This bar backs the fixed knife of a cutting reel and must keep its edge straight to a few hundredths of a millimetre. 200 a year.

The datum is the bar's pivot axis, with y to the rear and z up. The knife is hardened stainless, 542 x 50 x 3 mm, and grows 10.3 millionths a kelvin. Its underside lies at z 16 and its edge at y -53. Seven countersunk holes for M4 x 12 screws run along y -14, 84 mm apart about the middle. At each end a 10 mm pin, with 18 mm inside the bar, is pressed in on the pivot axis; the arms that hold the pins are 568 mm apart.

A level tail is screwed against the underside at z -8 by two M5 x 20 screws, 42 mm left of the middle, at y -10 and y 2. It is 12 mm thick. The reel turns about y -61, z -13, with a 30 mm radius, and cuttings must fall past it.

The cut pushes back with 64 N, nearly level. The machine may warm by 20 K.

Stiffness and heat decide this piece. A bar that grew more than the knife would bow the edge, so I use stainless 430, at about 10.4 millionths a kelvin. Aluminium would differ by 0.14 mm over the length at 20 K.

The section is 30 mm deep along the cut and 24 mm high. At mid-length 64 N bends it by 64 x 568³ / (48 x 200,000 x 54,000) = 0.02 mm. Since the push is nearly along the blade's path, little of that changes the gap. The bar weighs 3 kg, which I accept.

It runs from y -22 to y 8, which leaves 9 mm to the blades for the cuttings and puts metal around the pins and every thread.

Stock bar is sawn to 542 mm. Only the knife's seat is then faced, because flatness counts there. The M4 and M5 threads are blind, 10 mm deep, and the 10 mm end bores go 19 mm deep, 1 mm past the pins.

CAD program (FreeCAD, mm):

```python
"""Knife bar. Of a steel that grows with heat as the knife does, so that the two stay straight.

The pivot axis lies at y 78, z 184 here, and the bar's middle at x 0.
"""

import FreeCAD as App
import Part
from FreeCAD import Vector

FEED, OUTLET = -1, 1  # the two ends, as signs of x
SIDES = (OUTLET, FEED)
PITCH = {2.5: 0.45, 3: 0.5, 4: 0.7, 5: 0.8, 6: 1, 8: 1.25}  # ISO coarse threads
EDGE_THREAD = 10
REEL_L = 542
KNIFE_Z = 200
KNIFE_PITCH = 84
KNIFE_SCREWS = [(k * KNIFE_PITCH, 64) for k in range(-3, 4)]
BED_Y = 56
BED_W = 30
BED_H = 24
TRUNNION = (78, 184)
BED_Z = KNIFE_Z - BED_H
TRUNNION_D = 10
TRUNNION_IN = 18
TAIL_X = -KNIFE_PITCH / 2
TAIL_SCREWS = (68, 80)


def tapped(body, z, way, points, size, depth):
    """Blind threads, drilled three pitches deeper."""
    drills = []
    for x, y in points:
        start, along = Vector(x, y, z), Vector(0, 0, way)
        drills.append(Part.makeCylinder(size / 2, depth, start, along))
        drills.append(
            Part.makeCylinder((size - PITCH[size]) / 2, depth + 3 * PITCH[size], start, along)
        )
    for drill in drills:
        body = body.cut(drill)
    return body


bar = Part.makeBox(REEL_L, BED_W, BED_H, Vector(-REEL_L / 2, BED_Y, BED_Z))
bar = tapped(bar, KNIFE_Z, -1, KNIFE_SCREWS, 4, EDGE_THREAD)
bar = tapped(bar, BED_Z, 1, [(TAIL_X, y) for y in TAIL_SCREWS], 5, EDGE_THREAD)
for s in SIDES:
    bar = bar.cut(
        Part.makeCylinder(
            TRUNNION_D / 2, TRUNNION_IN + 1, Vector(s * REEL_L / 2, *TRUNNION), Vector(-s, 0, 0)
        )
    )

result = bar
Part.show(result)
```
